- Job: closes the rear housing of a servo motor and holds the encoder board true to the shaft. 20,000 a year.
- Datum: joint face with the rear housing, on the shaft axis; distances run rearward.
- Rear housing: 60 mm fluted square, bore 56 mm and 3.5 mm deep, clocking hole 2.05 mm at (−13, 27.5).
- Four M3 screws at (16.8, 26.5) and every 90° clamp this part; four more at (−16.8, 26.5) and every 90° pass through from the cap.
- Board: 38 mm round, front face at 11 mm. M2 screws on 16 mm radius at 30°, 150° and 270°; 2.05 mm locating holes at (±16.5, 0).
- Cap: bore 52.6 mm, rim at 4.6 mm, bore floor at 6.6 mm; a 0.8 mm gasket is squeezed to 0.6 mm.
- Turning parts: a 10 mm shaft that ends at 2 mm, a 9 mm holder from there on, and a circlip that sweeps 16.2 mm across and reaches 0.5 mm.
- Brake dust in front; the housing joint must be IP65.

Board position matters most here, so the board's seats and the spigot belong in one piece. A380 die casting forms the posts and rings; turning, drilling and reaming finish the fits.

- A spigot of 55.97 mm centres the plate in the housing, with a groove for a 1 mm O-ring.
- One pressed dowel enters the clocking hole, so the plate fits only one way.
- Five posts, 5 mm across at the top and drafted 3°, rise 7 mm from the back. Three are tapped M2; two take the dowels that centre the board.
- The body is 4 mm thick, which leaves the gasket its 0.6 mm. A turned ring ends at 6.6 mm, where the cap lands, so screw torque cannot crush the gasket.
- The web is recessed 1.5 mm in front, giving the circlip 1 mm of clearance. An 11 mm hole leaves 1 mm round the holder and little way through for dust.

The part in build123d (millimetres):

```python
"""Encoder plate. Origin on the joint face, on the shaft axis; Z runs forward, so distances rearward are negative.
The constants Z_... are measured from the motor's mounting face, 117 mm in front of the joint face."""

from functools import cache
from math import cos, radians, sin, tan
from build123d import *

FRAME = 60
FLUTE_WALL, FLUTE_R, LOBE_R = 20, 4.75, 1.5
SCREW_X, SCREW_Y = 16.8, 26.5  # frame screws stand in a pinwheel, cap screws in its mirror image
M3_CLEAR = 3.4
DRAFT, CORE_DRAFT, STOCK, CAST_R = 1, 3, 0.5, 1
LEAD_IN = 0.5
Z_PLATE = -117
Z_PLATE_BACK = -121
Z_CAP = -121.6
BORE_D = 56
SPIGOT_L = 3
SPIGOT_PLAY = 0.03
GROOVE_W = 1.3
GROOVE_DEPTH = 0.8
GROOVE_AT = 1.3
DOWEL_D, DOWEL_L, DOWEL_AT = 2, 6, (-13, 27.5)
DOWEL_DRILL = 1.8
DOWEL_RUN_OUT = 0.8
PLATE_HOLE = 11
Z_ENCODER = -128
POST_R = 16
POST_D = 5
POSTS = 3
PIN_R, PIN_OUT = 16.5, 2
CAP_SEAT_D, CAP_SEAT_DEPTH, CAP_SEAT_PLAY = 52.6, 2, 0.1


def lean(height, angle=DRAFT):
    """How far a drafted wall leans over its height."""
    return abs(height) * tan(radians(angle))


def polar(r, angle):
    return r * cos(radians(angle)), r * sin(radians(angle))


def pinwheel(x, y):
    return [(x, y), (-y, x), (-x, -y), (y, -x)]


FRAME_SCREWS = pinwheel(SCREW_X, SCREW_Y)
CAP_SCREWS = pinwheel(-SCREW_X, SCREW_Y)
POST_HOLES = [polar(POST_R, 30 + 360 * k / POSTS) for k in range(POSTS)]
PIN_HOLES = [(PIN_R, 0), (-PIN_R, 0)]


def level(z):
    return Plane.XY.offset(z)


def half_section(points):
    """A closed outline of (radius, z), to be revolved about Z; a third number rounds that corner."""
    with BuildSketch(Plane.XZ) as sketch:
        with BuildLine():
            Polyline(*(point[:2] for point in points), close=True)
        make_face()
        for r, z, corner in (point for point in points if len(point) == 3):
            fillet(sketch.vertices().sort_by_distance((r, z))[0], corner)
    return sketch.sketch


def outside_of(profile, to_z, reach=FRAME):
    """What the lathe takes from outside a profile, back to the free end at to_z."""
    return half_section([(profile[0][0], to_z), *profile, (reach, profile[-1][1]), (reach, to_z)])


def inside_of(profile):
    """The area between a profile and the axis, to be revolved; it shapes the casting."""
    return half_section([(0, profile[0][1]), *profile, (0, profile[-1][1])])


def ring_section(inner, outer, z0, z1):
    return half_section([(inner / 2, z0), (outer / 2, z0), (outer / 2, z1), (inner / 2, z1)])


def spigot(seat_d, z, way, inner_r):
    """Turned profile of a spigot that stands on the face at z: end face, lead-in, fit and shoulder."""
    r, end = (seat_d - SPIGOT_PLAY) / 2, z + way * SPIGOT_L
    return [(inner_r, end), (r - LEAD_IN, end), (r, end - way * LEAD_IN), (r, z)]


def o_ring_groove(seat_d, z, way):
    middle = z + way * GROOVE_AT
    return ring_section(seat_d - 2 * GROOVE_DEPTH, seat_d + 1, middle - GROOVE_W / 2, middle + GROOVE_W / 2)


def frame_section(z=0, grow=0, size=FRAME):
    """The square of the frame, with a flute in each corner for the heads of the mounting screws."""
    with BuildSketch(level(z)) as sketch:
        Rectangle(size + 2 * grow, size + 2 * grow)
        with Locations(*pinwheel(FLUTE_WALL + grow + 10, FLUTE_WALL + grow + 10)):
            RectangleRounded(20, 20, FLUTE_R - grow, mode=Mode.SUBTRACT)
        fillet([v for v in sketch.vertices() if max(abs(v.X), abs(v.Y)) > size / 2 + grow - 0.1], LOBE_R + grow)
    return sketch.sketch


def tapped(size, pitch, thread_l, drill_l):
    """Half section of a blind tapped hole that goes down from z = 0."""
    core = (size - pitch) / 2
    return half_section([(0, 0), (size / 2, 0), (size / 2, -thread_l), (core, -thread_l), (core, -drill_l), (0, -drill_l - core * tan(radians(20)))])


@cache
def blind_hole(size, pitch, thread_l, drill_l):
    with BuildPart() as hole:
        revolve(tapped(size, pitch, thread_l, drill_l), Axis.Z)
    return hole.part


def dowel_seat(depth):
    """Reamed as deep as the dowel is pressed in."""
    return blind_hole(DOWEL_D, DOWEL_D - DOWEL_DRILL, depth, depth + DOWEL_RUN_OUT)


PLATE_T, POST_TOP = Z_PLATE - Z_PLATE_BACK, Z_ENCODER - Z_PLATE
PLATE_RING_TOP = Z_CAP - CAP_SEAT_DEPTH - Z_PLATE
PLATE_SPIGOT = spigot(BORE_D, 0, 1, 24.8)
PLATE_RING = [(23.5, PLATE_RING_TOP), ((CAP_SEAT_D - CAP_SEAT_PLAY) / 2 - LEAD_IN, PLATE_RING_TOP),
              ((CAP_SEAT_D - CAP_SEAT_PLAY) / 2, PLATE_RING_TOP + LEAD_IN), ((CAP_SEAT_D - CAP_SEAT_PLAY) / 2, -PLATE_T)]
POST_THREAD_L, POST_DRILL_L = 5.2, 6.8


@cache
def plate_casting():
    """Origin on its front face. A spigot for the rear housing, a ring for the cap, and posts for the board's three screws and two dowels."""
    nose, back, ring, web = SPIGOT_L + STOCK, -PLATE_T - STOCK, PLATE_RING_TOP - STOCK, -1.5
    with BuildPart() as casting:
        extrude(frame_section(STOCK), amount=back - STOCK, taper=DRAFT)
        revolve(inside_of([(BORE_D / 2 + STOCK, nose), (BORE_D / 2 + STOCK + 0.2, 0), (CAP_SEAT_D / 2 + STOCK + 0.2, -PLATE_T), (CAP_SEAT_D / 2 + STOCK, ring)]), Axis.Z)
        revolve(inside_of([(25.6, nose), (25.3, web, CAST_R), (PLATE_HOLE / 2 + 0.2, web), (PLATE_HOLE / 2, -PLATE_T),
                           (24, -PLATE_T, CAST_R), (24.3, ring)]), Axis.Z, mode=Mode.SUBTRACT)
        with BuildSketch(level(-PLATE_T)):
            with Locations(*POST_HOLES, *PIN_HOLES):
                Circle(POST_D / 2 + lean(POST_TOP + PLATE_T, CORE_DRAFT))
        extrude(amount=POST_TOP + PLATE_T - STOCK, taper=CORE_DRAFT)
        fillet([e for e in casting.edges().filter_by_position(Axis.Z, -PLATE_T - 0.01, -PLATE_T + 0.01) if e.radius < POST_D], CAST_R)
    return casting.part


with BuildPart() as plate:
    add(plate_casting())
    revolve(outside_of(PLATE_SPIGOT, 2 * SPIGOT_L), Axis.Z, mode=Mode.SUBTRACT)
    revolve(o_ring_groove(BORE_D, 0, 1), Axis.Z, mode=Mode.SUBTRACT)
    revolve(outside_of(PLATE_RING, POST_TOP), Axis.Z, mode=Mode.SUBTRACT)
    split(bisect_by=level(POST_TOP))
    with Locations(*FRAME_SCREWS, *CAP_SCREWS):
        Hole(M3_CLEAR / 2)
    with Locations(*[Pos(x, y, POST_TOP) * Rot(X=180) for x, y in POST_HOLES]):
        add(blind_hole(2, 0.4, POST_THREAD_L, POST_DRILL_L), mode=Mode.SUBTRACT)
    with Locations(*[Pos(x, y, POST_TOP) * Rot(X=180) for x, y in PIN_HOLES]):
        add(dowel_seat(DOWEL_L - PIN_OUT), mode=Mode.SUBTRACT)
    with Locations(DOWEL_AT):
        Hole(DOWEL_D / 2)

result = plate.part
```
